To work our valve by hand, the operator first lifts a clutch inside the drive. Your part brings that movement from the hand to a fork in the housing.

Datum: the pivot axis, which runs level along y, with y = 0 in the plane of the output shaft. The fork's hub lies from y = 37 to 51 with a 16.1 mm bore and a 6 mm cross pin at y = 44. At rest, with the handle level towards +x, the pin's top leans 26.4° away from the handle. The housing supports the pivot in a 16.2 mm bore from y = 55 to 97; a lip seal for 16 mm follows, to y = 104.

Lifting takes up to 2.7 kN at 18 mm from the pivot, over 39° of swing. The hand should need no more than 200 N, but may pull with 360. A ball knob with an M16 thread, 24 mm deep, goes on the handle. A cap on the housing reaches y = 107; leave room for fingers. Rain and oil, 300 a year.

Bore, seal and knob all ask for 16 mm, so pivot and handle can be one round bar with a single bend. That saves a joint out in the rain.

The clutch needs 2,700 N × 18 mm = 48.6 N m. A handle 270 mm long brings that to 180 N at its end. The handle runs at y = 148, which leaves 33 mm between bar and cap for fingers. The bend has a radius of 32 mm, twice the bar.

If someone pulls with 360 N, the handle sees 360 × 238 / 402 = 213 MPa in bending beside the bend. The pivot carries 97 N m, a shear stress of 121 MPa in the full bar and more beside the pin hole. I therefore use stainless 420, bent soft and then hardened. Hardness also helps under the seal's lip, and the steel resists the weather.

The 6 mm hole for the fork's pin lies at y = 44, turned 26.4° from vertical, so the handle is level when the clutch is down.

The last 20 mm of the handle take an M16 thread for the knob, cut before hardening; the program draws them plain.

The bar goes in through the lip seal, whose lip is narrower than 16 mm until the bar stretches it. A plain end or pin hole would meet it with sharp edges that can cut it. The end therefore has a chamfer 2 mm long, down to 14 mm across, and a countersink opens each mouth of the hole to 8 mm. The edges of both are then polished round by 0.5 mm, before hardening; the program leaves the polish out.

CAD program (OpenSCAD, mm):

```openscad
// Lever.

$fn = 96;

FORK_ARM = 18;
FORK_Z = 29;
FORK_T = 25;
FORK_W = 102;
FORK_BACK = 37;
LEVER_D = 16;
LEVER_Z = 37;
LEVER_Y = 148;
LEVER_L = 270;
LEVER_BEND = 32;
LEVER_PIN = 6;
PIN_MOUTH = 8;  // countersink, across
LEAD_IN = 2;
LEAD_IN_D = 14;
FORK_TILT = asin((LEVER_Z - FORK_Z) / FORK_ARM);
LEVER_PIN_Y = (FORK_BACK + FORK_W / 2) / 2;
eps = 0.01;

module rod() {
    // Lead-in for the seal's lip.
    translate([0, FORK_BACK, 0])
        rotate([-90, 0, 0])
            cylinder(h = LEAD_IN, d1 = LEAD_IN_D, d2 = LEVER_D);

    translate([0, FORK_BACK + LEAD_IN, 0])
        rotate([-90, 0, 0])
            cylinder(h = LEVER_Y - LEVER_BEND - FORK_BACK - LEAD_IN + eps, d = LEVER_D);

    translate([LEVER_BEND, LEVER_Y - LEVER_BEND, 0])
        rotate([0, 0, 90])
            rotate_extrude(angle = 90)
                translate([LEVER_BEND, 0])
                    circle(d = LEVER_D);

    translate([LEVER_BEND - eps, LEVER_Y, 0])
        rotate([0, 90, 0])
            cylinder(h = LEVER_L - LEVER_BEND + eps, d = LEVER_D);
}

difference() {
    rod();
    translate([0, LEVER_PIN_Y, 0])
        rotate([0, -FORK_TILT, 0]) {
            cylinder(h = FORK_T, d = LEVER_PIN, center = true);
            // 90 degree countersinks spare the seal's lip; their edges are polished round.
            for (turn = [0, 180])
                rotate([turn, 0, 0])
                    translate([0, 0, LEVER_D / 2 - 2])
                        cylinder(h = 3, d1 = PIN_MOUTH - 4, d2 = PIN_MOUTH + 2);
        }
}
```
